A 14.5 kg battery lies flat on a robot's steel base plate and must not slide when the robot hits something at 1 m/s and stops within 10 mm. Two stops share the push on a long side, and each screws into a pair of M6 threads, 40 mm apart, in a line 11 mm from the battery's face; 1 mm of play is wanted. The battery is 160 mm high and 175 mm deep between its long sides, its long lower edges are rounded to 4 mm, and a strap screwed to the base plate runs over its top and holds it down. Some stops come off at every battery change, and 120 are made a year.

Stopping from 1 m/s in 10 mm is 50 m/s², so the battery pushes with 14.5 × 50 = 725 N, or about 360 N on each of two stops. Two M6 screws at some 8 kN each hold 2 × 8,000 × 0.15 = 2,400 N by friction alone, so a plain block is enough against sliding. It does not stop tipping: the battery's middle lies 70 mm above the top of a 10 mm stop, so the push tips it with 725 × 0.07 = 51 N m, and its weight holds back only 142 × 0.0875 = 12 N m. The strap must take the rest, so the robot must never drive without it.

The stop is 20 × 60 mm, cut by laser from 10 mm 6061 plate. Half its width, 10 mm, sets the 1 mm of play from the screw line. At 10 mm height it still meets 6 mm of flat battery wall above the rounded edge.

Two 6.6 mm holes, 40 mm apart, take the screws from above. The block is symmetrical, so it cannot be refitted the wrong way round, and its corners are rounded to 3 mm for the hands that change the battery.

The part in CadQuery (millimetres):

```python
"""Battery stop."""

import cadquery as cq

CLEARANCE = {2.5: 2.9, 3: 3.4, 4: 4.5, 5: 5.5, 6: 6.6, 8: 9}
END_STOP = (20, 60, 10)
END_STOP_PITCH = 40

END_STOP_HOLES = [(0, -END_STOP_PITCH / 2), (0, END_STOP_PITCH / 2)]

result = (
    cq.Workplane("XY")
    .box(*END_STOP, centered=(True, True, False))
    .edges("|Z")
    .fillet(3)
    .faces(">Z")
    .workplane(origin=(0, 0, END_STOP[2]))
    .pushPoints(END_STOP_HOLES)
    .hole(CLEARANCE[6])
)
```
